A fibre ferrule is pushed onto two pins at the back of a plastic lens block and has to be kept there with about 4 N, in an indoor plug with a case at up to 70 °C. From the block's front top edge, taken as sharp though it is rounded 0.8, the block's front face leans rearward going down, 20 degrees off upright, and the ferrule's rear face is at 16.5. That face, with the 0.3 chamfer round it, is 7 wide and reaches from 0.2 to 3.2 below the block's top; the board is 3.4 below. Fibres leave the ferrule's middle, and a post 2.8 wide stands 0.15 behind it. The block's top is dished 0.5 deep and 7.2 wide from 1.7 back, between ribs 7.4 apart. The lid is 0.95 above. Assembly is by a push from above, 200,000 times a year.

With 0.95 mm under the lid there is no room for a coil spring or a screw, so a bent strip bridges block and ferrule. It is 301 spring steel, 0.2 thick and 7 wide, stamped and formed. The inside bend radius is 0.8, four thicknesses, which hard strip can take.

Both legs lean inward, the front one 20 degrees and the rear one 29. The front one matches the block's sloping face and hooks under it; the rear one presses on the ferrule's back. As the legs spread, the long back bows down into the dish and supplies the spring travel. The leg ends flare outward at 35 degrees, so the clip spreads itself when pushed on from above.

A 3.6 mm slot splits the rear leg and part of the back. It lets the fibres out and leaves 0.4 each side of the post. The rear leg leans more than the front one for the sake of the 4 N: at 20 degrees it would, when free, reach only 0.05 past the ferrule's rear face, and at 11 to 18 N per mm of spread it would press with under 1 N. At 29 degrees, from the same top corner, it reaches 0.3 past that face and presses with 3 to 5 N. That force is an estimate and needs measuring on first samples.

CAD program (CadQuery, mm):

```python
"""Ferrule clip.

y runs rearward from the plug's tip and z up from the plug's underside.
The block's front top edge, taken as sharp, is at y = 28.8, z = 6.65.
"""

from math import cos, radians, sin, tan
import cadquery as cq

height = 8.5
corner = 0.6
room_y = 61
card_t = 1
card_z = 2.25
card_top = card_z + card_t
optic_z = card_top + 1.7
lens_y = 28.8
lens_top = optic_z + 1.7
ferrule_y = 37.3
ferrule_l = 8
clip_t, clip_r, clip_w, clip_slot, clip_slot_y, clip_lean, clip_flare = 0.2, 0.8, 7, 3.6, 41, radians(20), radians(35)
clip_leg = [(0, 0), (2.2 * sin(clip_lean), -2.2 * cos(clip_lean))]
clip_leg += [(clip_leg[1][0] - 1.3 * sin(clip_flare), clip_leg[1][1] - 1.3 * cos(clip_flare))]
clip_rear_lean = radians(29)  # the free rear leg reaches 0.3 past the ferrule's rear face, to press on it
clip_rear_leg = [(0, 0), (2.2 * sin(clip_rear_lean), -2.2 * cos(clip_rear_lean))]
clip_rear_leg += [(clip_rear_leg[1][0] - 1.3 * sin(clip_flare), clip_rear_leg[1][1] - 1.3 * cos(clip_flare))]
clip_z, clip_front, clip_rear = lens_top + clip_t / 2, lens_y - 0.15, ferrule_y + ferrule_l + 0.7
clip_line = [(clip_front + y, clip_z + z) for y, z in reversed(clip_leg)] + [(clip_rear - y, clip_z + z) for y, z in clip_rear_leg]


def strip(plane, line, thickness, radius):
    """The section of a bent strip, from its middle line."""
    points = [cq.Vector(*p) for p in line]
    section = plane.moveTo(*line[0])
    # up one side of the middle line and back down the other
    for path in (points, points[::-1]):
        runs = [(b - a).normalized() for a, b in zip(path, path[1:])]
        sides = [cq.Vector(-run.y, run.x) * (thickness / 2) for run in runs]
        start, end = path[0] + sides[0], path[-1] + sides[-1]
        section = section.lineTo(start.x, start.y)
        for i, bend in enumerate(path[1:-1]):
            setback = (radius + thickness / 2) * tan(runs[i].getAngle(runs[i + 1]) / 2)
            a = bend - runs[i] * setback + sides[i]
            b = bend + runs[i + 1] * setback + sides[i + 1]
            section = section.lineTo(a.x, a.y).tangentArcPoint((b.x, b.y), relative=False)
        section = section.lineTo(end.x, end.y)
    return section.close()


slot = (
    cq.Workplane("XY")
    .box(clip_slot, room_y - clip_slot_y, height, centered=(True, False, False))
    .edges("|Z")
    .fillet(corner)
    .translate((0, clip_slot_y, 0))
)

clip = (
    strip(cq.Workplane("YZ").workplane(offset=-clip_w / 2), clip_line, clip_t, clip_r)
    .extrude(clip_w)
    .cut(slot)
)

result = clip
```
